Inside an actuator's aluminium tube, this part keeps the drive nut from turning, works two limit switches and stops the stroke. 3,000 a year, run in grease.

Datum: the rod's rear end face, distances to the rear; radii from the rod axis.

- It sits on the nut's 28 mm seat, 12 mm long, between the rod and a 31.5 mm shoulder. The shoulder has two opposite notches, 4.15 mm wide and 10.5 mm long, floor at 14 mm radius.
- In line with them the tube has two tracks 4.8 mm wide, between radii 20.2 and 23 mm, their edges rounded by 0.4 mm. Four rails at 45°, 6 mm wide, are bored to 32.1 mm.
- Torque 5.6 N m.
- Plungers face the rod at 90° to the tracks: free tip at 16.5 mm radius, opening after 0.5 mm, travel 2 mm. At the stroke's ends they stand at 3.3 and 8.7 mm; overrun is 2 mm.
- The outer stop is a bush face, flat from 31.2 to 39 mm diameter between its chamfers: 3,000 N.

Three jobs in one sliding part, with no metal-to-metal rubbing, suit moulded acetal. It parts 6 mm from the datum, and its outside leans by 0.5° each way; the bore leans by 1° and opens to the rear.

The ring is 31.8 mm across, free in the rails by 0.3 mm. Two fins, 4 mm wide and 20 mm long, reach to 22.5 mm radius. Their last 8 mm lies in the nut's notches, so torque passes from nut to track within the same fin. In the track each carries 5,600 / (2 x 21.35) = 131 N, about 4.4 MPa on the 1.5 x 20 mm between the rounded edges. The notch is the tight spot: between the fin's rounded inner edge and the nut's outside, the flank is only 0.9 mm high and 8 mm long. There each fin carries 5,600 / (2 x 15.15) = 185 N, about 26 MPa on average and more next to the shoulder, where the fin is widest. Toward the fin's end the flank falls back by 8 x tan 0.5° = 0.07 mm, and even 52 MPa squeezes half the fin's width by only 2 x 52 / 2,800 = 0.04 mm. So the end doesn't bear, and the peak is over twice the average. Acetal yields at about 65 MPa: at the full torque the flank may yield next to the shoulder and bed in, until 185 / (0.9 x 65) = 3.2 mm of its 8 mm carries the load.

The cams stand at 18 mm radius and press a plunger by 1.5 mm: past its opening point, yet 0.5 mm short of the end of its travel. A 3 mm level land has a ramp on each side, 2 mm high over 3.5 mm, so the switch opens before the stroke ends and stays open through the overrun. There are two cams, so the part works either way round.

A ring alone would barely overlap the bush. Two lobes of 18.5 mm radius, 16 mm wide, give the stop its area and pass between the rails.

The part in CadQuery (millimetres):

```python
"""Slider. Its fins keep the nut from turning, its lobes meet the bush, and either of its two cams works the limit switches"""

import math
import cadquery as cq

LONG_DRAFT = 0.5
CASE_DRAFT = 1
NUT_SEAT = 28
SLIDER_D = 31.8
SLIDER_L = 12
LOBE_R = 18.5
LOBE_W = 16
FIN_W = 4
FIN_TIP = 22.5
FIN_TAIL = 8
CAM_R, CAM_W, CAM_LAND, RAMP_L, RAMP_H = 18, 5, 3, 3.5, 2


def section(z):
    """The outline at height z, its sides leaning in by the draft angle away from the middle."""
    inset = abs(z - middle) * math.tan(math.radians(LONG_DRAFT))
    outline = (
        cq.Sketch()
        .circle(LOBE_R - inset)
        .rect(LOBE_W - 2 * inset, 2 * FIN_TIP, mode="i")
        .circle(SLIDER_D / 2 - inset)
        .rect(2 * (CAM_R - inset), CAM_W - 2 * inset)
        .clean()
    )
    # outer corners of the lobes and cams, then the inner ones on the round body
    outline = outline.vertices().filter(lambda v: v.Center().Length > 17).fillet(0.6 - inset).reset()
    outline = outline.vertices().filter(lambda v: v.Center().Length < 16.5).fillet(0.6 + inset).reset()
    return outline.moved(cq.Location((0, 0, z)))


def slider_bore():
    return cq.Workplane("XY").circle((NUT_SEAT + 0.15) / 2).extrude(SLIDER_L - 0.1, taper=-CASE_DRAFT)


middle, length, root = SLIDER_L / 2, SLIDER_L - 0.1, NUT_SEAT / 2 + 0.3
body = cq.Workplane("XY").placeSketch(section(0), section(middle), section(length)).loft(ruled=True)

# a ramp at each end of each cam
ramps = (
    cq.Workplane("XZ", origin=(0, 0, middle))
    .polyline([
        (CAM_R, CAM_LAND / 2),
        (CAM_R, middle),
        (CAM_R - RAMP_H - 0.1, middle),
        (CAM_R - RAMP_H, CAM_LAND / 2 + RAMP_L),
    ])
    .close()
    .extrude(CAM_W, both=True)
    .mirror("XY", (0, 0, middle), union=True)
    .mirror("YZ", union=True)
)
body = body.cut(ramps)

fin = cq.Sketch().rect(FIN_W, FIN_TIP - root).vertices().fillet(0.4).reset()
for side in (1, -1):
    seat = cq.Workplane("XY", origin=(0, side * (FIN_TIP + root) / 2, middle))
    body = body.union(seat.placeSketch(fin).extrude(-middle, taper=LONG_DRAFT))
    body = body.union(seat.placeSketch(fin).extrude(middle + FIN_TAIL, taper=LONG_DRAFT))

result = body.cut(slider_bore())
```
